- One stands in each wing root of a catapult-launched aircraft; it takes the launch push and holds the wing joint's sleeve.
- Datum: the wing's apex, x forward, z up from the chord plane. The rib's middle is 62 mm from the centre line.
- Skins: the room between them begins at x = −34 and narrows to the trailing edge near −430. At x = −165 it spans from z = −12 to 24.
- Sleeve: 24 mm diameter, at x = −238, z = 4.8.
- Launch hook: bolted on the outer face with two M3 screws at x = −104 and −80, z = 2. It takes 420 N forward, 17.5 mm below the screws.
- About a dozen leads of up to 4 mm cross between x = −126 and −206.
- The same part should serve both sides: 600 a year.

The launch hook sets the thickness. Its 420 N acts 17.5 mm below screws that are 24 mm apart, so each screw carries 306 N up or down and 210 N forward, 371 N in all. On 3 × 6 mm that is 21 MPa of bearing. I choose 6 mm plywood; 3 mm would double it.

Laser cutting gives the outline and the openings in one pass, and the screw holes are drilled in a jig. The outline stays inside the skins at both faces of the rib, so it needs no bevel, and a flat plate turns over to serve the other wing.

The sleeve's hole is 24.3 mm, for adhesive. A 100 × 22 mm slot passes the leads and leaves at least 5 mm of wood above and below, and nearly 10 mm to the nearer screw hole. There is also a 12 mm hole at x = −297; no lead or fitting uses it, so it should be left out before the ribs are cut.

The model, in OpenSCAD:

```openscad
// Root rib, drawn flat: x is the brief's x, y is the brief's z, and z runs along the span from the rib's middle.

$fn = 96;
eps = 0.01;

GLUE = 0.1; // bond line under a skin
THICK_PLY = 6;
SLOT_PLAY = 0.3; // across a laser-cut hole or slot for what is bonded into it
SWEEP = 27.5;
ROOT_CHORD = 405;
TIP_CHORD = 240;
TIP = 1345;
SHELL = 1.0; // wall of the fuselage
FOIL_X = [0, 0, 0.10, 0.36, 0.62, 0.82, 1]; // Bezier poles of the reflexed section, in chords
FOIL_UPPER = [0, 0.036, 0.084, 0.094, 0.038, 0.003, 0];
FOIL_LOWER = [0, 0.036, 0.028, 0.040, 0.039, 0.010, 0];
POLE_AFT = [1.1, 1.1, 0.5, 0, 0, 0, 0]; // how far each pole moves aft for 1 mm of wall
STUB_START = 34; // the fillet between wing and fuselage
ROOT_SWELL = 4.5;
ROOT_BLEND = 12;
SWELL_UP = [0, 1, 1, 1, 1, 0.7, 0];
SWELL_AFT = [-1, -1, 0, 0, 1, 3, 5];
JOINER_X = -238;
JOINER_Z = 4.8;
SLEEVE_D = 24;
WING_PLUG_X = -305;
WING_PLUG_Z = 3;
ROOT_RIB = 62; // station of the rib's middle
LUG_X = -92;
LUG_SCREWS = [-12, 12];
CLEAR_M3 = 3.4;
LUG_Z = 2;

function nose_x(s) = -s * tan(SWEEP);
function chord(s) = ROOT_CHORD + (TIP_CHORD - ROOT_CHORD) * s / TIP;
function line_x(part, s) = nose_x(s) - part * chord(s);

// One side of a section, inset from the outside; wall is half the trailing edge.
function wing_poles(s, side, inset, wall) =
    let (
        swell = ROOT_SWELL * exp((STUB_START - s) / ROOT_BLEND),
        heights = side > 0 ? FOIL_UPPER : FOIL_LOWER
    )
    [for (k = [0:6]) [
        nose_x(s) - chord(s) * FOIL_X[k] - inset * POLE_AFT[k] - swell * SWELL_AFT[k],
        side * (chord(s) * heights[k] + wall * FOIL_X[k] - (k > 0 ? inset : 0) + swell * SWELL_UP[k])
    ]];

BINOMIAL = [1, 6, 15, 20, 15, 6, 1];
function bezier(points, u) =
    [for (k = [0:6]) BINOMIAL[k] * pow(u, k) * pow(1 - u, 6 - k)] * points;

// Height where the curve passes x, by bisection; x falls along the curve.
function height_on(points, x, low = 0, high = 1, n = 40) =
    let (middle = (low + high) / 2, p = bezier(points, middle))
    n == 0 ? p[1]
    : p[0] > x ? height_on(points, x, middle, high, n - 1)
    : height_on(points, x, low, middle, n - 1);

// A smooth cubic curve through points, with chord lengths as its parameter.
function length_to(p, i) = i == 0 ? 0 : length_to(p, i - 1) + norm(p[i] - p[i - 1]);

// Slope at an end, from the cubic through the four points there.
function end_slope(p, t, a, way) =
    let (
        h = [for (j = [1:3]) t[a + way * j] - t[a]],
        d = [for (j = [1:3]) p[a + way * j] - p[a]]
    )
    [for (j = [0:2]) let (b = h[(j + 1) % 3], c = h[(j + 2) % 3])
        b * c / (h[j] * (b - h[j]) * (c - h[j]))] * d;

// Inner slopes that make the curvature continuous, by iteration.
function slopes(p, t, m, n = 45) =
    n == 0 ? m : slopes(p, t, [for (i = [0:len(p) - 1])
        i == 0 || i == len(p) - 1 ? m[i] :
        let (a = t[i] - t[i - 1], b = t[i + 1] - t[i])
        (3 * (b / a * (p[i] - p[i - 1]) + a / b * (p[i + 1] - p[i]))
            - b * m[i - 1] - a * m[i + 1]) / (2 * (a + b))
    ], n - 1);

function spline(p, steps = 12) =
    let (
        last = len(p) - 1,
        t = [for (i = [0:last]) length_to(p, i)],
        m = slopes(p, t, [for (i = [0:last])
            i == 0 ? end_slope(p, t, 0, 1)
            : i == last ? end_slope(p, t, last, -1)
            : [0, 0]])
    )
    [
        for (i = [0:last - 1], k = [0:steps - 1])
            let (u = k / steps, v = 1 - u, h = t[i + 1] - t[i])
            v * v * (1 + 2 * u) * p[i] + u * u * (3 - 2 * u) * p[i + 1]
                + h * u * v * (v * m[i] - u * m[i + 1]),
        p[last]
    ];

// The wing's inside between two x, as far as both faces of the rib have room.
module rib_outline(s, thickness, front, rear) {
    function edge(side) =
        let (faces = [for (way = [-1, 1])
            wing_poles(s + way * thickness / 2, side, SHELL + GLUE, SHELL)])
        [for (k = [0:16])
            let (x = front + (rear - front) * pow(k / 16, 1.7))
            [x, side * min([for (face = faces) side * height_on(face, x)])]];

    upper = spline(edge(1));
    lower = spline(edge(-1));
    polygon(concat(upper, [for (i = [len(lower) - 1:-1:0]) lower[i]]));
}

function rib_nose(s, thickness) = line_x(0.02, s + thickness / 2);
function rib_tail(s, thickness) = line_x(0.93, s - thickness / 2);

module hole(place, d) {
    translate([place[0], place[1], -THICK_PLY / 2 - eps])
        cylinder(d = d, h = THICK_PLY + 2 * eps);
}

module slot(place, length, width) {
    hull()
        for (way = [-1, 1])
            hole([place[0] + way * (length - width) / 2, place[1]], width);
}

difference() {
    linear_extrude(height = THICK_PLY, center = true)
        rib_outline(ROOT_RIB, THICK_PLY, rib_nose(ROOT_RIB, THICK_PLY), rib_tail(ROOT_RIB, THICK_PLY));

    hole([JOINER_X, JOINER_Z], SLEEVE_D + SLOT_PLAY);
    hole([WING_PLUG_X + 8, WING_PLUG_Z], 12);
    for (x = LUG_SCREWS)
        hole([LUG_X + x, LUG_Z], CLEAR_M3);
    slot([-165, 6], 100, 22); // cables
}
```
